Where a robot's forearm cranks sideways there is a round opening, 72 mm across, for the screws that hold the forearm. Design its cover.

The seat is flat: a circle of 101 mm about the opening, running out on one side into a 64 mm wide tail. The tail ends at a step 68.5 mm from the centre. The forearm's outer surface beyond that step lies 12 mm above the seat, and the cover should finish level with it. That height is at the middle: the surface falls by 1° to either side, and its long edges are rounded to 8 mm. M3 threads, 6.5 mm deep, lie at radius 43, at 30°, 90°, 150°, 210° and 330°, with the tail at 270°. The gasket takes 0.5 mm.

The forearm moves near people, so edges that stick out must be well rounded. Splash-proof, light, and no load but a knock. We need 300 a year.

Twelve millimetres of height less 0.5 of gasket sets the thickness at 11.5. Solid, that would be needless weight at the end of an arm, so I mill a 72 mm pocket 8.5 deep from below and leave a 3 mm skin. The material is 6061 plate.

The outline is the seat's: a 101 circle with a 64 wide tail, blended by 15 mm radii. The tail stops at 68, half a millimetre short of the step. The upper edge is rounded to 8 mm, for people's sake and because the forearm is: with 6 mm, the tail's two end corners would stand up to 1.2 mm proud of it, with a sharp edge. With 8 they stand at most 0.5 mm proud, as the cover's top is flat and the forearm's falls to either side. At the tail's end, where the cover meets the forearm, so large a rounding would leave a groove. There the edge is rounded by 0.5 mm, down both corners too, so that what stands proud isn't sharp.

Five M3 screws sit in deep counterbores on 4.5 mm of metal. An M3×10 then reaches 5 mm into the thread, and its head lies 4 mm below the top. Between counterbores and pocket 3.7 mm of wall remains.

The model, in OpenSCAD:

```openscad
// Crank lid.

$fn = 192;

CLEAR_M3 = 3.4;
SINK_M3 = 6.5;  // counterbores
ROLL_R = 50.5;
BEAM_W = 64;
CRANK_LID_T = 11.5;
CRANK_LID_END = 68;
CRANK_LID_EDGE = 8;  // as the forearm's
CRANK_LID_END_EDGE = 0.5;  // where the tail meets the forearm
CRANK_BLEND = 15;
CRANK_SCREW_R = 43;
CRANK_HOLE_D = 72;
CRANK_LID_SEAT = 4.5;
CRANK_LID_SKIN = 3;

eps = 0.01;
arc_step = 3.75;
edge_z = CRANK_LID_T - CRANK_LID_EDGE;

// centre of the blend between the roll and the tail
blend_x = BEAM_W / 2 + CRANK_BLEND;
blend_y = -sqrt(pow(ROLL_R + CRANK_BLEND, 2) - pow(blend_x, 2));


// Half of a section, with its top corner rounded.
module half_section(half, inset = 0) {
    r = CRANK_LID_EDGE - inset;
    polygon(concat(
        [[0, 0], [half - inset, 0]],
        [for (a = [0 : arc_step : 90])
            [half - CRANK_LID_EDGE + r * cos(a), edge_z + r * sin(a)]],
        [[0, CRANK_LID_T - inset]]
    ));
}


// A tail toward -y, its end rounded all round but on the seat.
module tail() {
    hull()
        for (a = [0 : 11.25 : 90])
            rotate([90, 0, 0])
                linear_extrude(CRANK_LID_END - CRANK_LID_END_EDGE * (1 - sin(a)))
                    for (side = [0, 1])
                        mirror([side, 0])
                            half_section(BEAM_W / 2, CRANK_LID_END_EDGE * (1 - cos(a)));
}


// The inner corner between the roll and the tail, on the +x side.
module blend() {
    difference() {
        linear_extrude(CRANK_LID_T)
            polygon([[0, 0], [0, blend_y], [blend_x, blend_y]]);
        translate([blend_x, blend_y, 0])
            rotate_extrude()
                polygon(concat(
                    [[0, -eps], [CRANK_BLEND, -eps]],
                    [for (a = [0 : arc_step : 90])
                        [CRANK_BLEND + CRANK_LID_EDGE * (1 - cos(a)),
                         edge_z + CRANK_LID_EDGE * sin(a)]],
                    [[CRANK_BLEND + CRANK_LID_EDGE, CRANK_LID_T + eps],
                     [0, CRANK_LID_T + eps]]
                ));
    }
}


// The origin is on the seat of the head.
module counterbored(deep, high = 30) {
    cylinder(d = SINK_M3, h = high);
    translate([0, 0, -deep])
        cylinder(d = CLEAR_M3, h = deep + eps);
}


difference() {
    union() {
        rotate_extrude()
            half_section(ROLL_R);
        tail();
        for (side = [0, 1])
            mirror([side, 0, 0])
                blend();
    }

    translate([0, 0, -eps])
        cylinder(d = CRANK_HOLE_D, h = CRANK_LID_T - CRANK_LID_SKIN + eps);

    for (k = [1 : 5])
        rotate([0, 0, -90 + 60 * k])
            translate([CRANK_SCREW_R, 0, CRANK_LID_SEAT])
                counterbored(CRANK_LID_T);
}
```
